Close the belt room at the rear of a robot's elbow. Besides keeping dust and splashes out (IP54), the cover carries the rear end of a slowly turning cable tube.

Datum is the tube's axis, y to the robot's left, z up, in mm. The housing's flat rim follows three circles joined by tangents: radius 68 at (0, 0) and radius 24 at (168, ±21). The room inside it reaches radius 56 about the datum and ends at y = 182. M4 threads sit in the rim at (−61, 0), (10, ±60), (100, ±47) and (186, 0). A 1 mm rubber gasket lies on the rim.

The tube runs in a plastic bush, 58.1 mm across, which is pressed into the cover on the datum. It loads the cover with less than 20 N. The cover comes off whenever the belt is changed. 2,000 robots a year, one each.

The load is tiny, so stiffness between the screws decides. The longest gap between neighbouring screws is 98 mm. I use flat 3 mm sheet, which also gives the pressed bush a 3 mm grip.

Aluminium 5052-H32 keeps weight off the elbow and takes paint. The whole shape is one laser cut, with no bends or threads, and six screws hold it.

The outline is the rim's own, 260 × 136 mm overall, so the gasket is covered to its edge and nothing overhangs to catch a cable. Screw holes are 4.5 mm. The bush hole is 58 mm, which gives 0.1 mm of press. A laser's usual ±0.1 mm could lose that press or double it, so the drawing must hold this one hole to ±0.05 mm, and a plug gauge checks it. It is cut in the same pass as the screw holes, so its place relative to them doesn't depend on a second set-up.

Edges are tumbled before painting. The bush hole is masked from the paint: 0.05 mm on its wall would double the press and eat into the tube's play in the bush.

The model, in build123d:

```python
"""Belt cover. x is the brief's y, and y is its z plus 200: the tube's axis stands at (0, 200). z looks forward, and the face at z = 3 lies on the gasket."""

import math
from collections import namedtuple
from build123d import *

ELBOW_UP = 200
CENTRE = (0, 0)
BARREL = (0, ELBOW_UP)
LEAD = 0.5  # lead-in chamfer of every seat and spigot
PITCH = {3: 0.5, 4: 0.7, 5: 0.8, 6: 1, 8: 1.25, 10: 1.5, 12: 1.75, 14: 2, 16: 2}
CLEAR = {3: 3.4, 4: 4.5, 5: 5.5, 6: 6.6, 8: 9, 10: 11, 12: 13.5, 14: 15.5, 16: 18}


def shifted(points, by):
    return [(u + by[0], v + by[1]) for u, v in points]


BELT_ARM = ((0, ELBOW_UP, 68), (168, ELBOW_UP - 21, 24), (168, ELBOW_UP + 21, 24))  # circles y, z, radius
BELT_COVER_SCREWS = shifted([(-61, 0), (10, 60), (10, -60), (100, 47), (100, -47), (186, 0)], BARREL)
LINER_BUSH_D = 58
WAYS = {"+X": (1, 0, 0), "-X": (-1, 0, 0), "+Y": (0, 1, 0), "-Y": (0, -1, 0), "+Z": (0, 0, 1), "-Z": (0, 0, -1)}
PLANES = {"X": Plane.YZ, "Y": Plane.XZ, "Z": Plane.XY}
UP, DOWN = (Align.CENTER, Align.CENTER, Align.MIN), (Align.CENTER, Align.CENTER, Align.MAX)


def spot(way, level, point=CENTRE):
    """The point at that level along an axis; point gives the two other coordinates, in their order."""
    u, v = point
    return {"X": (level, u, v), "Y": (u, level, v), "Z": (u, v, level)}[way[-1]]


def at(way, level, point=CENTRE, turn=0):
    """A place whose z looks that way."""
    return Location(Plane(spot(way, level, point), (0, 1, 0) if way[1] == "X" else (1, 0, 0), WAYS[way])) * Rot(0, 0, turn)


def wrap(circles, inset=0):
    """The outline that runs anticlockwise round circles (u, v, radius), on tangents; a negative radius is a hollow."""
    circles = [(Vector(u, v), r - inset) for u, v, r in circles]
    runs = []
    for (a, ra), (b, rb) in zip(circles, circles[1:] + circles[:1]):
        out = (b - a).normalized().rotate(Axis.Z, -math.degrees(math.acos((ra - rb) / (b - a).length)))
        runs.append((a + out * ra, b + out * rb))
    with BuildSketch() as sketch:
        with BuildLine():
            for (a, b), (c, _) in zip(runs, runs[1:] + runs[:1]):
                Line(a, b)
                TangentArc(b, c, tangent=b - a)
        make_face()
    return sketch.sketch


def outline(*corners):
    """A polygon; a third number rounds that corner."""
    with BuildSketch() as sketch:
        with BuildLine():
            Polyline(*[c[:2] for c in corners], close=True)
        make_face()
        for c in corners:
            if len(c) > 2:
                fillet(sketch.vertices().sort_by_distance((*c[:2], 0))[0], c[2])
    return sketch.sketch


def oblong(wide, high, radius=0, about=CENTRE, turn=0):
    with BuildSketch() as sketch:
        with Locations(about):
            if 2 * radius == min(wide, high):
                SlotOverall(max(wide, high), 2 * radius, rotation=turn + 90 * (high > wide))
            elif radius:
                RectangleRounded(wide, high, radius, rotation=turn)
            else:
                Rectangle(wide, high, rotation=turn)
    return sketch.sketch


def prism(sketch, axis, start, end, draft=0, edge=0):
    """A sketch extruded along an axis. It narrows toward the end by the draft, and its far edge may be rounded."""
    face = sketch.face()
    with BuildPart() as part:
        extrude(face if face.normal_at().Z > 0 else -face, abs(end - start), taper=draft)
        if edge:
            fillet(part.faces().sort_by(Axis.Z)[-1].edges(), edge)
    solid = part.solid() if (end > start) != (axis == "Y") else part.solid().mirror(Plane.XY)
    return solid.moved(Pos(spot(axis, start)) * Location(PLANES[axis]))


Facing = namedtuple("Facing", "name way level")  # all that stands above the level
Bore = namedtuple("Bore", "name way level points d depth cored fit", defaults=(0, False))  # cored: the hole that is there before
Pocket = namedtuple("Pocket", "name way level points size radius depth")
LeadIn = namedtuple("LeadIn", "name way level points d")  # at the far mouth of a bore that is cut from the other side
Tapped = namedtuple("Tapped", "name way level points d depth drill pitch", defaults=(0, 0))


def tap_drill(cut):
    """Diameter and depth of the hole under a thread, and the pitch."""
    pitch = cut.pitch or PITCH[cut.d]
    return round(cut.d - pitch + 0.01, 1), cut.drill or cut.depth + 3 * pitch, pitch


def machine(cuts):
    """Cuts a list of features into the part that is being built."""
    for cut in cuts:
        with Locations(*[at(cut.way, cut.level, p) for p in getattr(cut, "points", [CENTRE])]):
            if isinstance(cut, Facing):
                Box(2000, 2000, 50, align=UP, mode=Mode.SUBTRACT)
            elif isinstance(cut, Pocket):
                add(prism(oblong(*cut.size, cut.radius), "Z", -cut.depth, 0), mode=Mode.SUBTRACT)
            elif isinstance(cut, LeadIn):
                Cone(cut.d / 2 - LEAD, cut.d / 2 + LEAD, 2 * LEAD, align=DOWN, mode=Mode.SUBTRACT)
            else:
                r = cut.d / 2
                wall = [(r, 0), (r, -cut.depth)]
                if isinstance(cut, Bore) and cut.fit:
                    wall[:1] = [(r + LEAD, 0), (r, -LEAD)]
                if isinstance(cut, Tapped) and tap_drill(cut)[1] > cut.depth:
                    core, deep, _ = tap_drill(cut)
                    wall += [(core / 2, -cut.depth), (core / 2, -deep)]
                add(Solid.revolve((Plane.XZ * outline((0, 0), *wall, (0, wall[-1][1]))).face(), 360, Axis.Z), mode=Mode.SUBTRACT)


Sheet = namedtuple("Sheet", "shape thick cuts", defaults=((),))


def pierced(shape, *holes, windows=()):
    """A flat outline with round holes (diameter, points) and windows."""
    with BuildSketch() as sketch:
        add(shape)
        for diameter, points in holes:
            with Locations(*points):
                Circle(diameter / 2, mode=Mode.SUBTRACT)
        for window in windows:
            add(window, mode=Mode.SUBTRACT)
    return sketch.sketch


PLATE_GAUGE = 3


def belt_cover_sheet():
    return Sheet(pierced(wrap(BELT_ARM), (CLEAR[4], BELT_COVER_SCREWS), (LINER_BUSH_D, [BARREL])), PLATE_GAUGE)


sheet = belt_cover_sheet()

with BuildPart() as part:
    extrude(sheet.shape, sheet.thick, dir=(0, 0, 1))
    machine(sheet.cuts)

result = part.part
```
